Tool carriage of a robot's bridge. It runs behind a fixed front cover and carries a 7 kg tool in front of it.

- Datum: carriage middle; x along the travel, y down, z forward from the rail seats.
- Four guide blocks at x = ±17.5, y = ±33: 27 wide, tops at z = 13, M3 threads on 15 x 20, 3.5 deep.
- Cover: from y = -50 to 50, rear edges at z = 25, front at z = 37. The beam's edges behind it reach z = 11.5 above and 7.5 below.
- Belt clamp: top 25 x 11 at z = 14.5, centre (2.5, 7.6), M4 threads 17 apart along x.
- Sensor flag: M3 screws from behind at x = ±4, y = -9.5.
- Bumpers, 12 mm in diameter and 476 mm apart, meet the end faces at y = 0, z = 18 with up to 1.3 kN. Stroke: 400 mm.
- Tools have M5 screws and 4 mm pins.
- 200 a year.

The tool must get past a closed cover, so the carriage reaches round it above and below.

- **Process:** milled from 6061 and anodised. Rail faces and tool faces belong to one solid piece.
- **Length:** 70 mm, which leaves 3 mm to the bumper at each end of the stroke.
- **Plate:** 10 mm thick, from z = 13 to 23, so it passes 2 mm behind the cover's edges. A bumper's 1.3 kN on about 105 mm² of its end gives 12 MPa.
- **Ears:** 9 mm thick, 3 mm clear of the cover and 2 mm in front of it. Each has two M5 threads 56 mm apart and a 4 mm pin hole.
- **Shoulder:** a 2 mm step at y = 46.5 bears on the lower blocks' sides and sets the carriage parallel to the rail.
- **Block screws:** sixteen, in counterbores that leave 3 mm of metal, so M3 x 6 stays within the 3.5 mm threads.
- **Pocket:** 25.1 x 11.1 and 1.5 deep, with relieved corners. It finds the belt clamp's square top.

The model, in CadQuery:

```python
"""Y carriage."""

import math
import cadquery as cq

SIDES = (1, -1)
PITCH = {3: 0.5, 4: 0.7, 5: 0.8, 6: 1, 8: 1.25}  # ISO 261, coarse
CLEAR = {3: 3.4, 4: 4.5, 5: 5.5, 6: 6.6, 8: 9}  # ISO 273, medium
CORE = {3: 2.5, 4: 3.3, 5: 4.2, 6: 5, 8: 6.8}
LEAD_IN = 0.4  # chamfer at the mouth of every fit

BASE_D = 520
COLUMN_D = 128
BEAM_H = 100
BEAM_SEAT_Y = 429
CARRIAGE_L = 70
RAIL_Y = 33
BLOCK_W = 27
BLOCK_H = 13
BLOCK_HOLES = (15, 20)
BLOCK_X = 17.5
BLOCK_GRIP, ANCHOR_GRIP = 3, 3.6  # metal under the screw heads
BLOCK_DATUM = RAIL_Y + BLOCK_W / 2  # the lower blocks lie against a shoulder of the carriage
BELT_PITCH = 3
BELT_LAND = 0.38
IDLER_TEETH = 24
IDLER_R = IDLER_TEETH * BELT_PITCH / math.tau
IDLER_Y = 2
RUN_Y = IDLER_Y + IDLER_R  # the clamped run of the belt lies along the travel
ANCHOR_L = 25
ANCHOR_T = 11
ANCHOR_X = 2.5
ANCHOR_SCREW_X = 8.5
POCKET_D = 1.5
POCKET_PLAY = 0.1
POCKET_RELIEF = 6
ANCHOR_Y = RUN_Y - BELT_LAND - ANCHOR_T / 2
FLAG_T = 1
FLAG_SCREWS = [(4 * s, 9) for s in SIDES]
SENSOR_Y = -18
EAR_T, EAR_SCREW_X = 9, 28
BEAM_FRONT = BEAM_SEAT_Y - (BASE_D - COLUMN_D)
Y_EAR_Y, Y_EAR_TOP, Y_PLATE_TOP = 57.5, BEAM_FRONT + 2, 23
Y_SHOULDER_H, Y_FAR_WALL = 2, BEAM_H / 2 + 1.5
BLOCK_SCREWS = [(k * BLOCK_X + a * BLOCK_HOLES[0] / 2, s * RAIL_Y + b * BLOCK_HOLES[1] / 2) for s in SIDES for b in SIDES for k in SIDES for a in SIDES]
ANCHOR_SCREWS = [(ANCHOR_X + s * ANCHOR_SCREW_X, ANCHOR_Y) for s in SIDES]
POCKET = (ANCHOR_L + POCKET_PLAY, ANCHOR_T + POCKET_PLAY)
FLAG_Y = SENSOR_Y - FLAG_T / 2  # outer face of the flag's blade


def both_sides(half):
    """Corners on the side of +u, followed by their mirror images."""
    return half + [(-u, v) for u, v in reversed(half)]


outer, inner, low = Y_EAR_Y + EAR_T / 2, Y_EAR_Y - EAR_T / 2, BLOCK_H - Y_SHOULDER_H
thick = Y_PLATE_TOP - BLOCK_H

carriage = (
    cq.Workplane("YZ")
    .polyline([(-Y_FAR_WALL, low), (-Y_FAR_WALL, BLOCK_H), (BLOCK_DATUM, BLOCK_H), (BLOCK_DATUM, low),
               *both_sides([(outer, low), (outer, Y_EAR_TOP), (inner, Y_EAR_TOP), (inner, Y_PLATE_TOP)])])
    .close()
    .extrude(CARRIAGE_L / 2, both=True)
)

# anchor pocket, with relieved corners
pocket_floor = cq.Workplane("XY", origin=(ANCHOR_X, ANCHOR_Y, BLOCK_H))
pocket = pocket_floor.rect(*POCKET).extrude(POCKET_D)
pocket_corners = pocket_floor.rarray(*POCKET, 2, 2).circle(POCKET_RELIEF / 2).extrude(POCKET_D)
carriage = carriage.cut(pocket).cut(pocket_corners)

# block, anchor and flag screws
carriage = (
    carriage.copyWorkplane(cq.Workplane("XY", origin=(0, 0, Y_PLATE_TOP)))
    .pushPoints(BLOCK_SCREWS)
    .cboreHole(CLEAR[3], 6, thick - BLOCK_GRIP, thick)
    .pushPoints(ANCHOR_SCREWS)
    .cboreHole(CLEAR[4], 8, thick - POCKET_D - ANCHOR_GRIP, thick)
    .pushPoints([(x, FLAG_Y + y) for x, y in FLAG_SCREWS])
    .hole(3, thick)
)

# ear screws and dowels
ear_screws = [(k * EAR_SCREW_X, s * Y_EAR_Y) for s in SIDES for k in SIDES]
ear_dowels = [(0, s * Y_EAR_Y) for s in SIDES]
carriage = (
    carriage.copyWorkplane(cq.Workplane("XY", origin=(0, 0, Y_EAR_TOP)))
    .pushPoints(ear_screws)
    .hole(5, 10)
    .pushPoints(ear_screws)
    .hole(CORE[5], 10 + 3 * PITCH[5])
    .pushPoints(ear_dowels)
    .cskHole(4, 4 + 2 * LEAD_IN, 90, 8)
    .pushPoints(ear_dowels)
    .hole(4 - 0.2, 8 + 1)
)

result = carriage
```
